This block, 3,000 a year, is clamped between a NAMUR solenoid valve and an actuator and carries 10 bar air through two throttle cartridges. From mid-port, facing the actuator side, ports lie at x ±12 mm, M5 screws at (-12, -16) and (12, 16), and the actuator's coding pin, M5 and 2 mm proud, at (0, 16); an M5 x 10 pin must stand equally proud there on the valve side. Two 15.3 x 2.4 O-rings seal the actuator, the valve's 16 x 2 rings the other face.

The cartridges share an axis at y -6.5; outward from x = 0 each has a lip ring for a 10 mm bore (14.3 to 18.7), air holes (21.5), M11 x 0.5 thread (23.5 to 28.5), a shoulder, and an 11.96 mm barrel with a 10 x 1 O-ring. Air runs from the left valve port round the left cartridge, through both, then to the left actuator port; the right port breathes straight through. Balls of 5.5 mm are available as plugs.

The block is milled from 6061-T6 flat bar, 64 x 40 x 20 mm, and anodised. Half the thickness is 6.75 mm of ring space, 1.45 mm of wall and a 1.8 mm recess, which squeezes the 2.4 mm face rings by 25%.

Each pocket steps down from 12 mm through the M11 thread to 10 mm, with 30° lead-ins for the seals. The ring space at the air holes is 13.5 mm across and set 0.75 mm high, so it is widest where the air joins it. A 7 mm hole links the pockets.

The inlet slants from the valve port to the left ring space. From the right one a 5 mm riser and gallery lead back to the outlet. The gallery lies 7.5 mm above the ports to keep 1.5 mm of wall over the 5 mm breather; the outlet stays at 5.2 mm, just inside the O-ring's sealing line. Riser and gallery open outside, so their mouths are 5.4 mm seats for pressed balls.

The part in FreeCAD (millimetres):

```python
"""Body: origin in the middle of its underside, z up, actuator face toward -y.

The brief's point (x, y) from mid-port lies here at x and z = y + 20.
"""

from math import radians, tan
import FreeCAD as App
import Part
from FreeCAD import Vector

LENGTH, THICK, HEIGHT = 64, 20, 40
CORNER_R, EDGE = 0.8, 0.4
DRILL_POINT, LEAD_ANGLE = 118, 30
PORT_X, PORT_Z, BOLT_RISE = 12, HEIGHT / 2, 16
BOLT_HOLE_D, CODING_DEPTH = 5.5, 2
PORTS = [(-PORT_X, PORT_Z), (PORT_X, PORT_Z)]
BOLTS = [(-PORT_X, PORT_Z - BOLT_RISE), (PORT_X, PORT_Z + BOLT_RISE)]
CODING = (0, PORT_Z + BOLT_RISE)
RECESS_D, RECESS_DEPTH, DIMPLE_D = 19.7, 1.8, 2.6
PIN_D = 5
PIN_PITCH = 0.8
PIN_TAPPED, PIN_DRILLED = 10.5, 12.5
AIR_D = 5
OUTLET, BREATHER = (-PORT_X, 25.2), (10.2, 21)
AXIS_Z, GALLERY_Z = 13.5, 27.5
OUTLET_DEPTH, GALLERY_DEPTH = 12, 46
PORT_D, PORT_DEPTH = 13.5, 2  # the two ports of the valve face
INLET_D, INLET_DEPTH = 5.5, 10.5  # slanted from the working port into the left ring space
INLET_OFFSET, INLET_RISE = 4.8, 18  # from the port's middle, and degrees upward to clear the lip bore
RISER_X, RISER_DEPTH, LINK_D = 21.6, 29, 7
BALL_SEAT_D = 5.4
BALL_SEAT_DEPTH = 4
LEAD = 0.1  # lead-ins of the ball seats
POCKET_D, POCKET_MOUTH_D = 12, 12.8
POCKET_DEPTH = 3.5  # the cartridge's shoulder is tightened onto this floor
MOUNT_D = 11
UNDERCUT_D, UNDERCUT_FROM, UNDERCUT_TO = 13.5, 8.5, 13  # ring space and run-out for the tap
UNDERCUT_W, UNDERCUT_RISE = UNDERCUT_TO - UNDERCUT_FROM, 0.75  # widest on top, where the air joins it
LIP_BORE_D, LIP_MOUTH_D, LIP_BORE_TO = 10, 10.45, 18.7  # encloses the lip ring, with room ahead of it


def point_length(d):
    """Length of a drill's point up to the diameter d."""
    return d / 2 / tan(radians(DRILL_POINT / 2))


def lead_length(rise):
    """Length of a lead-in cone that rises so much a side."""
    return rise / tan(radians(LEAD_ANGLE))


POCKET_FROM = lead_length((POCKET_MOUTH_D - POCKET_D) / 2)
LIP_BORE_FROM = UNDERCUT_TO + lead_length((LIP_MOUTH_D - LIP_BORE_D) / 2)


def turned(*profile):
    """Solid of revolution about z, from (diameter, z) corners."""
    points = [Vector(d / 2, 0, z) for d, z in profile]
    face = Part.Face(Part.makePolygon(points + points[:1]))
    return face.revolve(Vector(0, 0, 0), Vector(0, 0, 1), 360)


def drilling(d, depth):
    """A blind hole along -z that ends in the drill's point."""
    return turned((0, 0), (d, 0), (d, -depth), (0, -depth - point_length(d)))


def hole(d, depth):
    """A flat-ended hole along -z."""
    return Part.makeCylinder(d / 2, depth, Vector(0, 0, -depth))


def groove(inner_d, outer_d, z, width):
    """The ring that a grooving tool takes away, from z upward."""
    return turned((inner_d, z), (outer_d, z), (outer_d, z + width), (inner_d, z + width))


def placed(tool, frame, x=0, y=0):
    """Copy of a tool at the point (x, y) of a frame."""
    return tool.transformed((frame * App.Placement(Vector(x, y, 0), App.Rotation())).toMatrix())


def inlet_plane():
    """Mouth of the inlet, which starts square to the cone at the bottom of the working port."""
    port = App.Placement(Vector(-PORT_X, THICK / 2, PORT_Z),
                         App.Rotation(Vector(-1, 0, 0), Vector(0, 0, 1), Vector(0, 1, 0), "ZXY"))
    rise = App.Placement(Vector(0, 0, 0), App.Rotation(Vector(0, 0, 1), INLET_RISE))
    flank = App.Placement(Vector(INLET_OFFSET, 0, -PORT_DEPTH - point_length(PORT_D - 2 * INLET_OFFSET)),
                          App.Rotation(Vector(0, 1, 0), DRILL_POINT / 2 - 90))
    return port * rise * flank


# Frames with z pointing out of the body
actuator_face = App.Placement(Vector(0, -THICK / 2, 0), App.Rotation(Vector(1, 0, 0), 90))
valve_side = App.Rotation(Vector(1, 0, 0), -90)
valve_ports = [App.Placement(Vector(x, THICK / 2, z), valve_side) for x, z in PORTS]
pin_hole = App.Placement(Vector(CODING[0], THICK / 2, CODING[1]), valve_side)
ends = [App.Placement(Vector(side * LENGTH / 2, 0, AXIS_Z),
                      App.Rotation(Vector(0, 0, 1), Vector(0, -side, 0), Vector(side, 0, 0), "ZXY"))
        for side in (1, -1)]
gallery = App.Placement(Vector(LENGTH / 2, 0, GALLERY_Z), ends[0].Rotation)
riser = App.Placement(Vector(RISER_X, 0, 0), App.Rotation(Vector(0, 1, 0), 180))
pocket = turned(
    (0, 0), (POCKET_MOUTH_D, 0), (POCKET_D, -POCKET_FROM), (POCKET_D, -POCKET_DEPTH),
    (MOUNT_D, -POCKET_DEPTH), (MOUNT_D, -UNDERCUT_TO), (LIP_MOUTH_D, -UNDERCUT_TO),
    (LIP_BORE_D, -LIP_BORE_FROM), (LIP_BORE_D, -LIP_BORE_TO), (0, -LIP_BORE_TO - point_length(LIP_BORE_D)))
ball_seat = turned((0, 0), (BALL_SEAT_D + 2 * LEAD, 0), (BALL_SEAT_D, -lead_length(LEAD)),
                   (BALL_SEAT_D, -BALL_SEAT_DEPTH), (0, -BALL_SEAT_DEPTH))

body = Part.makeBox(LENGTH, THICK, HEIGHT, Vector(-LENGTH / 2, -THICK / 2, 0))
body = body.makeFillet(CORNER_R, [e for e in body.Edges if e.BoundBox.YLength > THICK / 2])
body = body.makeChamfer(EDGE, [e for e in body.Edges if abs(abs(e.CenterOfMass.y) - THICK / 2) < 1e-4])

# Actuator face: O-ring recesses with centre dimples, screw holes, coding hole, air holes
cuts = []
for x, z in PORTS:
    cuts.append(placed(hole(RECESS_D, RECESS_DEPTH), actuator_face, x, z))
    cuts.append(placed(drilling(DIMPLE_D, RECESS_DEPTH), actuator_face, x, z))
for x, z in BOLTS:
    cuts.append(placed(hole(BOLT_HOLE_D, THICK), actuator_face, x, z))
cuts.append(placed(drilling(BOLT_HOLE_D, CODING_DEPTH), actuator_face, *CODING))
cuts.append(placed(hole(AIR_D, THICK), actuator_face, *BREATHER))
cuts.append(placed(drilling(AIR_D, OUTLET_DEPTH), actuator_face, *OUTLET))

# Valve face: the coding pin's thread, two ports, and the inlet to the left ring space
cuts.append(placed(drilling(PIN_D - PIN_PITCH, PIN_DRILLED), pin_hole))
cuts.append(placed(hole(PIN_D, PIN_TAPPED), pin_hole))
for port in valve_ports:
    cuts.append(placed(drilling(PORT_D, PORT_DEPTH), port))
inlet = turned((0, INLET_DEPTH / 2), (INLET_D, INLET_DEPTH / 2), (INLET_D, -INLET_DEPTH),
               (0, -INLET_DEPTH - point_length(INLET_D)))
cuts.append(placed(inlet, inlet_plane()))

# Cartridge pockets and the passage that links them
for end in ends:
    cuts.append(placed(pocket, end))
    cuts.append(placed(groove(LINK_D, UNDERCUT_D, -UNDERCUT_TO, UNDERCUT_W), end, UNDERCUT_RISE))
cuts.append(placed(hole(LINK_D, LENGTH), ends[0]))

# Riser and gallery lead from the right ring space to the outlet
cuts.append(placed(drilling(AIR_D, RISER_DEPTH), riser))
cuts.append(placed(drilling(AIR_D, GALLERY_DEPTH), gallery))
for mouth in (riser, gallery):
    cuts.append(placed(ball_seat, mouth))

for tool in cuts:
    body = body.cut(tool)

result = body.removeSplitter()
Part.show(result)
```
